- Lower half of a spraying cart's mast. It slides in a square post, 26 mm inside. Datum: the post's mouth, mast lowered.
- Lift 400 mm. Clamping knobs press on its front 38 and 283 mm below the mouth, and both must still bear when it is raised.
- An M6 locking bolt enters from the front, 242 mm below the mouth, in steps of 80 mm.
- A 6 mm stop pin crosses it sideways, 595 mm below the mouth.
- Pipe clamps with M5 bolts, front to back, 72 and 594 mm above; spare places at 300 and 730 mm.
- The folding upper half stands on a level 1,013 mm above. Hinge plates are welded on.
- The rails lie 755 mm below.
- Worst load: 150 N m fore and aft at the mouth, fully raised.
- Wet, with chemicals.
- 300 a year.

Paint would scrape off in the post, so I take bare 304, which also welds to the hinge plates. A 25 mm square tube has 0.5 mm of play a side.

The lower knob fixes the length. Raised by 400 mm, the mast must still reach 283 mm below the mouth. It goes down 693 mm, so 10 mm remain, and it ends 62 mm above the rails. The top stops 6 mm below the upper half, and the whole tube is 1,700 mm long.

At full lift an index hole sits right at the mouth, where the moment is greatest. With a 1.5 mm wall the section there is about 810 mm³, so 150 N m gives about 185 MPa. A 1.2 mm wall would reach about 220, above the 210 at which 304 yields.

Six 7 mm index holes pierce only the front wall. Each clamp place has 5.5 mm in front and 8.2 mm behind, so a spacer can go in and the bolt doesn't crush the tube.

The part in build123d (millimetres):

```python
"""Lower mast. z = 0 is its foot, 693 mm below the post's mouth when lowered; -y is its front.

The heights among the constants count from the floor, 790 mm below the mouth.
"""

from math import atan2, degrees, dist, radians, tan
from build123d import *

CLEAR = {3: 3.4, 4: 4.5, 5: 5.5, 6: 6.6, 8: 9}  # clearance holes
MAST, MAST_WALL, MAST_FOOT, MAST_TOP = 25, 1.5, 97, 1797  # both knobs still bear on its foot at full lift
UPPER = 20
UPPER_FOOT = 1803
LIFT, PIN_D, PIN_Z = 400, 6, 195  # stop pin
WING_Z = 548
INDEX_D = 7
INDEX_PITCH = 80
CLAMPS_Z = ((862, 1384), (2288, 3001))
SPARE_Z, SPACER_D = ((1090, 1520), (2080, 2515, 2695, 2905)), 8  # holes for other tier spacings


def outline(points, plane=Plane.XY, holes=(), slots=()):
    """A polygon of (x, y) or (x, y, corner radius), less holes (x, y, d) and slots (from, to, width)."""
    turn = sum(a[0] * b[1] - b[0] * a[1] for a, b in zip(points, points[1:] + points[:1]))
    with BuildSketch(plane) as sketch:
        Polygon(*[p[:2] for p in (points if turn > 0 else points[::-1])], align=None)
        for x, y, *radius in points:
            if radius:
                fillet(sketch.vertices().sort_by_distance((x, y, 0))[0], radius[0])
        for x, y, d in holes:
            with Locations((x, y)):
                Circle(d / 2, mode=Mode.SUBTRACT)
        for a, b, width in slots:
            with Locations(((a[0] + b[0]) / 2, (a[1] + b[1]) / 2)):
                SlotCenterToCenter(dist(a, b), width, degrees(atan2(b[1] - a[1], b[0] - a[0])), mode=Mode.SUBTRACT)
    return sketch.sketch


def box_tube(wide, high, wall, plane=Plane.XY):
    with BuildSketch(plane) as section:
        RectangleRounded(wide, high, 1.5 * wall)
        RectangleRounded(wide - 2 * wall, high - 2 * wall, wall / 2, mode=Mode.SUBTRACT)
    return section.sketch


def turned(points, plane=Plane.XY, mode=Mode.ADD):
    """Revolves a profile of (radius, height) about the plane's normal."""
    revolve(outline(points, Plane(plane.origin, plane.x_dir, -plane.y_dir)), Axis(plane.origin, plane.z_dir), mode=mode)


def drill(d, at, way, depth, point=False):
    """A hole from a point along a direction, flat-bottomed or with a drill's point."""
    tip = d / 2 * tan(radians(31)) if point else 0
    turned([(0, 0), (d / 2, 0), (d / 2, depth), (0, depth + tip)], Plane(at, z_dir=way), Mode.SUBTRACT)


def clamp_holes(k):
    """Diameter, start, direction and depth: for the bolt in the front wall, for its spacer in the back."""
    size, foot = ((MAST, MAST_FOOT), (UPPER, UPPER_FOOT))[k]
    return [(d, (0, -way * size / 2, z - foot), (0, way, 0), 5) for z in CLAMPS_Z[k] + SPARE_Z[k] for d, way in ((CLEAR[5], 1), (SPACER_D + 0.2, -1))]


INDEX_HOLES = [(INDEX_D, (0, -MAST / 2, WING_Z - lift - MAST_FOOT), (0, 1, 0), 5) for lift in range(0, LIFT + 1, INDEX_PITCH)]

with BuildPart() as mast:
    extrude(box_tube(MAST, MAST, MAST_WALL), MAST_TOP - MAST_FOOT)
    drill(PIN_D, (-MAST / 2, 0, PIN_Z - MAST_FOOT), (1, 0, 0), MAST)
    for hole in clamp_holes(0) + INDEX_HOLES:
        drill(*hole)

result = mast.part
```
